Top layer of a cell washer's removable head. It gathers waste from 96 valves into one hose, and staff must see bubbles and clots in it. 200 a year.

Datum: middle of the head, Y to the rear.
- Layers below: X ±52, Y -65 to 76. M3 threads round their edge at (±43, -59, -27, 4, 36, 68) and (0, -59 and 68).
- M2 threads at X -15.75 and 11.25, Y -42.75, -15.75, 11.25 and 38.25. The gasket pushes up with 190 N at each.
- Valves: 8 columns from X -29.25, 12 rows from Y -47.25, all at 9 mm. Together they deliver 1.9 mL/s.
- The gasket seals X ±39, Y -55 to 60, and round the outlet at (24, 68), an M5 fitting.
- Guide pins, 5 mm, at (43, -43) and (-43, 52). An 8 mm hexagonal pipe rises at (-24, 68), with an 11 mm round coupling on top. This layer slides up the pins by up to 17 mm, past that coupling.
- Users pull the head out forward by this layer.
- Water-based disinfectant.

Staff must see through it and pull on it, so it is polycarbonate, which is tougher than acrylic. It is milled from 8 mm sheet.

Eight channels in the underside, 2.6 mm wide and 1.8 mm deep, follow the valve columns into one header and on to the outlet. All 1.9 mL/s pass the last 4.7 mm² at 0.4 m/s. The M2 screws fall midway between channels, with 2.1 mm of land beside their holes.

Polycarbonate cracks under lasting point loads. A screw tightened to 250 N, enough for the gasket's 190, presses with 7 MPa under a 7 mm washer, so the top stays flat there. The M3 holes have flat 7.5 mm counterbores for washers too.

Above the channels 6.2 mm remains, which also gives the M5 thread its length. One pin hole is slotted, so small errors in pin distance don't bind. A 12 mm notch lets the pipe and its coupling pass, the coupling with 0.5 mm to spare on each side, and two ears at the front give fingers a hold.

CAD program (CadQuery, mm):

```python
"""Clear cover."""

from math import atan2, degrees
import cadquery as cq

CLEAR = {2: 2.2, 3: 3.4, 4: 4.5}
SPOT_PITCH, PAIR = 9, 2.25  # ANSI/SLAS 4-2004 grid; each valve lies PAIR off its grid point in X and Y
COLUMNS, ROWS = [SPOT_PITCH * (i - 3.5) for i in range(8)], [SPOT_PITCH * (j - 5.5) for j in range(12)]
TIE_SPOTS = [(3 * SPOT_PITCH * (i - 0.5), 3 * SPOT_PITCH * (j - 1.5)) for i in range(2) for j in range(4)]
TOP_TIES = [(x - PAIR, y - PAIR) for x, y in TIE_SPOTS]  # M2 screws that keep the layers from bulging
HEAD_X = 52
HEAD_FRONT = -65
HEAD_REAR = 76
HEAD_R = 6
HEAD_SCREWS = [(s * 43, y) for s in (1, -1) for y in (-59, -27, 4, 36, 68)] + [(0, -59), (0, 68)]
HEADER_Y, INLET, OUTLET = 56.5, (-24, 68), (24, 68)
CLEAR_T = 8
CHANNEL_W = 2.6
CHANNEL_DEPTH = 1.8
PINS = [(43, -43), (-43, 52)]
PIN_SLIDE = 5.1
PIN_FLOAT, PIN_LINE = 0.5, degrees(atan2(PINS[1][1] - PINS[0][1], PINS[1][0] - PINS[0][0]))  # the manifolds ride the rear pin in a slot, free by this much either way along the pins' line


def patch(u0, u1, v0, v1, r):
    """A plate of the cover's thickness with rounded corners."""
    return (
        cq.Workplane("XY")
        .center((u0 + u1) / 2, (v0 + v1) / 2)
        .rect(u1 - u0, v1 - v0)
        .extrude(CLEAR_T)
        .edges("|Z")
        .fillet(r)
    )


def comb(columns, port):
    """A channel along each column, a header across their ends and a spur to the port."""
    first = ROWS[0] + (columns[0] - COLUMNS[0])
    return (
        cq.Sketch()
        .push([(x, (first + HEADER_Y) / 2) for x in columns])
        .slot(HEADER_Y - first, CHANNEL_W, 90)
        .push([((columns[0] + columns[-1]) / 2, HEADER_Y)])
        .slot(columns[-1] - columns[0], CHANNEL_W)
        .push([(port[0], (HEADER_Y + port[1]) / 2)])
        .slot(port[1] - HEADER_Y, CHANNEL_W, 90)
        .clean()
    )


COVER_SINK = (7.5, 2)


def make_clear_cover():
    """Collects the waste; its ears are the grips for pulling the head out."""
    ear_corners = cq.selectors.BoxSelector(
        (-HEAD_X - 1, HEAD_FRONT + 9, -1), (HEAD_X + 1, HEAD_FRONT + 11, CLEAR_T + 1)
    )
    cover = (
        patch(-HEAD_X, HEAD_X, HEAD_FRONT, HEAD_REAR, HEAD_R)
        .union(patch(-62, 62, HEAD_FRONT, HEAD_FRONT + 10, 3))
        .edges("|Z")
        .edges(ear_corners)
        .fillet(4)
    )
    cover = (
        cover.faces(">Z")
        .workplane(origin=(0, 0, CLEAR_T))
        .pushPoints(HEAD_SCREWS)
        .cboreHole(CLEAR[3], *COVER_SINK)
        .pushPoints(TOP_TIES)
        .hole(CLEAR[2])
        .pushPoints([OUTLET])
        .hole(5)
        .pushPoints(PINS[:1])
        .hole(PIN_SLIDE)
        .pushPoints(PINS[1:])
        .slot2D(2 * PIN_FLOAT + PIN_SLIDE, PIN_SLIDE, PIN_LINE)
        .cutThruAll()
        # The notch lets the inlet's riser past the top manifold.
        .pushPoints([(INLET[0], INLET[1] + 10)])
        .slot2D(20 + 12, 12, 90)
        .cutThruAll()
    )
    channels = cq.Workplane("XY").placeSketch(comb([x + PAIR for x in COLUMNS], OUTLET)).extrude(CHANNEL_DEPTH)
    return cover.cut(channels)


result = make_clear_cover()
```
